Under the desk, this part carries the hand screw that clamps a monitor arm to the desk's edge. It bolts to the flat front face of a bracket leg 75 mm wide, by two M6 screws from behind, 31 mm apart on the centreline, the lower one 93 mm below the bracket's top. The M8 hand screw stands upright, 47.5 mm in front of that face, and pushes up with 1,200 N. On its tip turns a pressure plate that sweeps a 36 mm radius and must be able to sink until the part's upper surface stops it; that surface has to lie at least 100 mm below the bracket's top, to admit thick desks. We need 50,000 a year, for dry rooms.

An L pressed from 4.5 mm S355 does this in one piece. The screw's push bends the leg with 1,200 N × 45 mm = 54 N m, or about 215 MPa in plain sheet 75 mm wide. Two ribs, 2.5 mm high, run the length of the plate, and darts 4 mm deep carry them round the bend, where the moment is largest. Toward the tip the moment fades, so the plate narrows to 56 mm.

The sheet would give an M8 thread only 3.6 turns, so the holes are sized for the pilots of weld nuts: 10.5 mm for the M8 and 8 mm for the two M6. The M8 nut goes underneath to leave the pressure plate its full travel; its welds then carry the clamping force in tension and need a pull test. The ribs stand 16 mm off centre, which just clears that nut. The lower M6 hole is 15 mm above the underside, which puts the plate's upper face 103.5 mm below the bracket's top. The ribs, which stop the pressure plate, reach up to 101 mm below it, still within the 100 mm asked.

The model, in CadQuery:

```python
"""Jaw. z = 0 is its underside, 108 mm below the bracket's top; the bracket's front face is at x = 54.5, and the tip points to -x."""

from math import acos, cos, sin, sqrt
import cadquery as cq

M6 = 6
M8 = 8
PILOT_D = {M6: 8, M8: 10.5}
BASE_T = 4.5
BASE_BEND = 4.5
BASE_W = 75
BASE_BACK = 59
BASE_DROP = 110
BASE_CORNER = 4
JAW_PITCH = 31
RIB_H, RIB_R = 2.5, 4
JAW_BACK, JAW_DROP, JAW_H = BASE_BACK - BASE_T, 108, 56
JAW_TIP, JAW_TIP_W, JAW_TAPER, JAW_RIB_Y = -9, 56, 30, 16
GUSSET_R, GUSSET_DEPTH = 8, 4  # darts that carry the jaw's ribs round its bend
JAW_HOLES = [JAW_DROP - n * JAW_PITCH for n in (2, 3)]
SCREW_X = 7


def mirrored(half):
    """A whole outline from its +x half."""
    return [*half, *[(-x, y) for x, y in reversed(half)]]


def rib(t):
    """A pressed rib as seen t above the sheet's hollow side, running along x."""
    flank = acos(1 - RIB_H / (2 * RIB_R + BASE_T))
    crest, root = RIB_R + t, RIB_R + BASE_T - t
    foot = (crest + root) * sin(flank)
    y, z = crest * sin(flank), t + RIB_H - crest * (1 - cos(flank))
    mid_y, mid_z = foot - root * sin(flank / 2), t + root * (1 - cos(flank / 2))
    return (
        cq.Workplane("YZ")
        .moveTo(-foot, t - 1)
        .lineTo(-foot, t)
        .threePointArc((-mid_y, mid_z), (-y, z))
        .threePointArc((0, t + RIB_H), (y, z))
        .threePointArc((mid_y, mid_z), (foot, t))
        .lineTo(foot, t - 1)
        .close()
        .extrude(BASE_DROP, both=True)
    )


def dart(t, radius, depth):
    """A dart that stiffens a bend, as seen t outside the sheet's inner face; the inner corner is the origin."""
    apex = (BASE_BEND + BASE_T - depth + radius) / sqrt(2) - BASE_BEND
    return (
        cq.Workplane(cq.Plane(origin=(apex, 0, -apex), xDir=(0, 1, 0), normal=(1, 0, 1)))
        .circle(radius + BASE_T - t)
        .extrude(BASE_W / 2, both=True)
    )


def jaw_form(t):
    """All that lies inside the jaw's L, up to t below its inner face."""
    form = (
        cq.Workplane("XY")
        .box(BASE_DROP, 2 * BASE_W, BASE_DROP, centered=(False, True, False))
        .translate((JAW_BACK - BASE_T + t - BASE_DROP, 0, BASE_T - t))
        .edges(">X and <Z")
        .fillet(BASE_BEND + t)
    )
    for y in (-JAW_RIB_Y, JAW_RIB_Y):
        form = form.cut(rib(BASE_T - t).translate((JAW_BACK, y, 0)))
        form = form.cut(dart(t, GUSSET_R, GUSSET_DEPTH).translate((JAW_BACK - BASE_T, y, BASE_T)))
    return form


plan = mirrored([(JAW_TIP_W / 2, JAW_TIP), (BASE_W / 2, JAW_TAPER), (BASE_W / 2, BASE_BACK)])
jaw = (
    cq.Workplane("XY")
    .polyline([(x, -y) for y, x in plan])
    .close()
    .extrude(JAW_H)
    .edges("|Z and <X")
    .fillet(BASE_CORNER)
    .faces(">Z")
    .edges("|X")
    .fillet(BASE_CORNER)
    .intersect(jaw_form(BASE_T))
    .cut(jaw_form(0))
)
jaw = jaw.copyWorkplane(cq.Workplane("XY", origin=(SCREW_X, 0, BASE_T))).hole(PILOT_D[M8])
jaw = (
    jaw.copyWorkplane(cq.Workplane("YZ", origin=(JAW_BACK, 0, 0)))
    .pushPoints([(0, z) for z in JAW_HOLES])
    .hole(PILOT_D[M6], 2 * BASE_T)
)

result = jaw
```
